We need 40,000 a year of the part that insulates a stepper motor's coils from the iron of one stator slot.

The slot lies between two poles 45 degrees apart, each 11 mm wide. From the motor's axis, its inner corners are at 36.2 mm and its flat backs at 48.2 mm, with 1 mm radii beside the poles and 2.8 mm in the middle of the back. In four of the motor's eight slots, a 4.6 mm sleeve over a wire joint lies in that middle radius, inside the liner. The shoes' tips end at a radius of 35.2 mm, 4.7 mm apart, and a 3 mm winding needle passes between them. The stack is 119.8 mm long.

Between the backs and the shoes, eleven wires of 0.94 mm must lie side by side. The supply is 310 V DC, and we want at least 2.5 mm of creepage from coil to iron at the stack's ends. The end pieces that carry the end turns will be made to suit. Insulation class B, 130 °C.

The section is the same from end to end, so the liner is cut to length from an endless PET channel, with no mould of its own. PET insulates well and suits class B.

The channel follows the iron from one shoe's tip round the slot to the next, and stops there, so the mouth stays open for the needle. A wall of 0.5 mm on both sides takes 1 mm of the slot's 12 mm. The 11 mm left hold eleven wires at 0.94 mm, 10.3 mm in all, with some room for the winder.

At 124.2 mm it stands 2.2 mm out of each end of the stack. Current creeping from coil to iron has to cross that and the wall's thickness: 2.7 mm, against the 2.5 mm asked.

CAD program (CadQuery, mm):

```python
"""Slot liner."""

from math import cos, degrees, radians, sin, tan
import cadquery as cq

SHEET, STATOR_COUNT = 0.5, 240  # the die counts by the strip's measured thickness, and holds the stack to +-0.25
SKIM = 0.1  # ground off each end of the stack before it is wound, so that the bells sit square and on bare iron
STACK_LEN = STATOR_COUNT * SHEET - 2 * SKIM
POLES, POLE_TEETH, POLE_PITCH = 8, 6, 6.9
SECTOR = 360 / POLES
ROTOR_D, AIR_GAP = 64, 0.1
BORE_D = ROTOR_D + 2 * AIR_GAP
TOOTH_W = 1.6
POLE_W, YOKE = 11, 48.2  # YOKE: from the axis to the slots' backs
SHOE_TIP, SHOE_ROOT, SLOT_R = 35.2, 36.2, 1
SHOE_ANGLE = (POLE_TEETH - 1) * POLE_PITCH / 2 + degrees(TOOTH_W / BORE_D)
LINER_T, FOOT_H = 0.5, 2.2  # together over 2.5 mm of creepage from coil to iron
LINER_LEN = STACK_LEN + 2 * FOOT_H
SLEEVE_D = 4.6


def polar(radius, angle):
    return radius * cos(radians(angle)), radius * sin(radians(angle))


def turned(corners, angle):
    """Corners (x, y, radius) turned about the axis."""
    c, s = polar(1, angle)
    return [(x * c - y * s, x * s + y * c, r) for x, y, r in corners]


def slope(angle):
    return tan(radians(angle))


def both_flanks(flank):
    """A slot's corners, from those beside the pole on +x to their mirror image beside the next pole."""
    back = (YOKE, YOKE * slope(SECTOR / 2), SLEEVE_D / 2 + LINER_T)
    flank = [*flank, (SHOE_ROOT, POLE_W / 2, SLOT_R), (YOKE, POLE_W / 2, SLOT_R)]
    return [*flank, back, *turned([(x, -y, r) for x, y, r in reversed(flank)], SECTOR)]


def liner_corners():
    """The line on which a liner lies against the iron, from one shoe's tip to the next."""
    return both_flanks([(*polar(SHOE_TIP, SHOE_ANGLE), 0)])


def straights(corners, inset):
    """The ends of the straight runs between the rounded corners, moved to the left by the inset."""
    points = [cq.Vector(x, y, 0) for x, y, _ in corners]
    runs = [(b - a).normalized() for a, b in zip(points, points[1:])]
    bends = [c[2] * tan(u.getAngle(v) / 2) for c, u, v in zip(corners[1:-1], runs, runs[1:])]
    trims = [0, *bends, 0]
    ends = []
    for i, run in enumerate(runs):
        side = cq.Vector(-run.y, run.x, 0) * inset
        ends.append(points[i] + run * trims[i] + side)
        ends.append(points[i + 1] - run * trims[i + 1] + side)
    return [(p.x, p.y) for p in ends]


def draw(profile, ends):
    """Straight runs joined by tangent arcs, from the first end, where the profile already is."""
    for start, end in zip(ends[1:-1:2], ends[2:-1:2]):
        profile = profile.lineTo(*start).tangentArcPoint(end, relative=False)
    return profile.lineTo(*ends[-1])


corners = liner_corners()
iron_side = straights(corners, 0)
coil_side = straights(corners, LINER_T)[::-1]

profile = draw(cq.Workplane("XY").moveTo(*iron_side[0]), iron_side)
profile = draw(profile.lineTo(*coil_side[0]), coil_side)
liner = profile.close().extrude(LINER_LEN)

result = liner
```
